This lid seals a shallow float in the bottom of a pool robot, and a collecting drawer slides over it. Datum: x forward and y to port from the robot's middle, z up from its soles, in mm.

The float's tub is ABS with 3 mm walls, and its rim is at z 27.5. Outside, the rim runs from x -129.2 to 177.7. It is ±119 wide as far as x 157 and ±88 ahead of that. Ribs inside the tub end level with the rim, at x -55, 15 and 85 and at y -55, 0 and 55.

The drawer's underside passes at z 30.5. It comes in from the bow and should run only on two lines at y ±104, as far aft as x -126. With a wet catch it weighs about 8 N out of water.

The joint to the tub is never opened and must stay watertight under 70 mm of water. 50,000 a year.

The tub is ABS, so the lid is ABS too, and the two are welded by hot plate into one closed body. A bead under the plate's edge, 1 mm high and 2 wide, is the stock for that weld. The hot plate melts away about 0.5 mm of each part, but plate, rim and ribs all meet at z 27.5, so without the bead the ribs would hold the two melted faces 1 mm apart and the joint could leak. The bead melts down on the rim until the plate rests on the ribs; the flash outside is trimmed off. The bead stays 1.15 mm clear of the spigot, which the hot plate must not touch.

Only 3 mm lies between the rim and the drawer. The lid takes 2.5 of it as a flat plate. It can be so thin because the tub's ribs prop it every 70 to 90 mm along its length and every 55 to 65 across.

Two rails, 3 mm wide, stand 0.4 mm above the plate at y ±104 and leave 0.1 to the drawer. The drawer so touches two narrow lines and not a wide wet face that would hold it by suction and grit. At the bow the rails begin with an 8 mm ramp, so the drawer climbs on without a step.

Underneath, a spigot 3 mm deep and 1.8 thick runs round just inside the tub's wall, with 0.15 mm of play. It centres the lid for welding.

The model, in build123d:

```python
"""Belly float lid. It is the floor of the drawer's bay, and carries the two rails."""

import math
from build123d import *

WALL, SKIN = 3.5, 2.5  # the hull's floor under the tub; this lid's plate
DRAFT = 1
LEAST_DRAFT = 0.6
KEEL_Z = 4
BELLY_Z = 7
RAIL_Y = 104
WAIST_Z = 104
FLOAT_WALL, SPIGOT = 3, (1.8, 3)  # a lid's spigot, thick and deep
WELD_BEAD = (2, 1)  # under the plate's edge, wide and high; stock for the hot-plate weld
FLOAT_LIDS = {"side": FLOAT_WALL, "belly": SKIN}
SIDE_FLOAT = [(-107, 123, 5), (148, 123, 5), (148, 177, 5), (14, 177, 4), (8, 180, 4), (-107, 180, 5)]  # the robot's side floats; this lid does not use it
BELLY_FLOAT, BELLY_TOP = [(177.5, 88, 5), (157, 88, 2), (157, 118.8, 5), (-129, 118.8, 5)], 30
DRAWER_Z = 73.5
DRAWER = (118.5, 43, 9)


def rise(length, degrees=DRAFT):
    return abs(length) * math.tan(math.radians(degrees))


def point(axis, level, u, v):
    """A point of the plane square to that axis; u and v run along the other two axes, in the order x, y, z."""
    return Vector({"x": (level, u, v), "y": (u, level, v), "z": (u, v, level)}[axis])


def outline(corners, axis="z", level=0):
    """A closed wire through the corners, rounded where they have a radius."""
    at = [point(axis, level, *c[:2]) for c in corners]
    turns = []
    for k, here in enumerate(at):
        radius = corners[k][2] if len(corners[k]) > 2 else 0
        back, on = (at[k - 1] - here).normalized(), (at[(k + 1) % len(at)] - here).normalized()
        half = math.acos(back.dot(on)) / 2
        leg = radius / math.tan(half)
        turns.append((here + back * leg, here + (back + on).normalized() * (radius / math.sin(half) - radius) if radius else None, here + on * leg))
    edges = []
    for (start, middle, end), following in zip(turns, turns[1:] + turns[:1]):
        if middle is not None:
            edges.append(Edge.make_three_point_arc(start, middle, end))
        if (following[0] - end).length > 1e-6:
            edges.append(Edge.make_line(end, following[0]))
    return Wire(edges)


def inset(corners, by):
    """The same outline, moved inward."""
    at = [Vector(*c[:2]) for c in corners]
    way = math.copysign(1, sum(a.cross(b).Z for a, b in zip(at, at[1:] + at[:1])))
    moved = []
    for k, here in enumerate(at):
        before, after = (here - at[k - 1]).normalized(), (at[(k + 1) % len(at)] - here).normalized()
        new = here + Vector(-before.Y - after.Y, before.X + after.X) * (way * by / (1 + before.dot(after)))
        radius = max(corners[k][2] - by * math.copysign(1, before.cross(after).Z * way), 0.4) if len(corners[k]) > 2 else 0
        moved.append((new.X, new.Y, radius) if radius else (new.X, new.Y))
    return moved


def whole(half, across=1):
    """A port half and its mirror image; across says which of the two coordinates is y."""
    return half + [tuple(-v if k == across else v for k, v in enumerate(c)) for c in reversed(half)]


def ruled(wires):
    return Solid.make_loft(list(wires), ruled=True)


def drafted(corners, axis, start, end, draft=DRAFT):
    """The outline at start, carried to end; it narrows by the draft on its way."""
    if not draft:
        return Solid.extrude(Face(outline(corners, axis, start)), point(axis, end - start, 0, 0))
    return ruled([outline(corners, axis, start), outline(inset(corners, rise(end - start, draft)), axis, end)])


def pair(*shapes):
    """Port features, and the same to starboard."""
    return [s for shape in shapes for s in (shape, shape.mirror(Plane.XZ))]


FLOATS = {"side": (SIDE_FLOAT, KEEL_Z + WALL + 0.1, WAIST_Z - FLOAT_LIDS["side"] - 0.1),
          "belly": (whole(BELLY_FLOAT), BELLY_Z + WALL, BELLY_TOP - FLOAT_LIDS["belly"])}  # outline, foot, rim


def float_rim(kind, wall=0):
    corners, foot, rim = FLOATS[kind]
    return inset(corners, wall - rise(rim - foot, LEAST_DRAFT))


def float_lid(kind):
    rim = FLOATS[kind][2]
    with BuildPart() as lid:
        add(drafted(float_rim(kind), "z", rim, rim + FLOAT_LIDS[kind]))
        add(drafted(float_rim(kind, FLOAT_WALL + 0.15), "z", rim, rim - SPIGOT[1]))
        add(drafted(float_rim(kind, FLOAT_WALL + 0.15 + SPIGOT[0]), "z", rim, rim - SPIGOT[1], -DRAFT), mode=Mode.SUBTRACT)
    return lid.part


with BuildPart() as lid:
    add(float_lid("belly"))
    # the weld bead; it melts down on the tub's rim until the plate rests on the ribs
    rim, (wide, high) = FLOATS["belly"][2], WELD_BEAD
    add(drafted(float_rim("belly"), "z", rim, rim - high) - drafted(float_rim("belly", wide), "z", rim, rim - high, -DRAFT))
    add(pair(drafted([(-126, BELLY_TOP - 1), (156, BELLY_TOP - 1), (156, BELLY_TOP), (148, DRAWER_Z - DRAWER[1] - 0.1), (-126, DRAWER_Z - DRAWER[1] - 0.1)],
                     "y", RAIL_Y - 1.5, RAIL_Y + 1.5, 0)))

result = lid.part
```
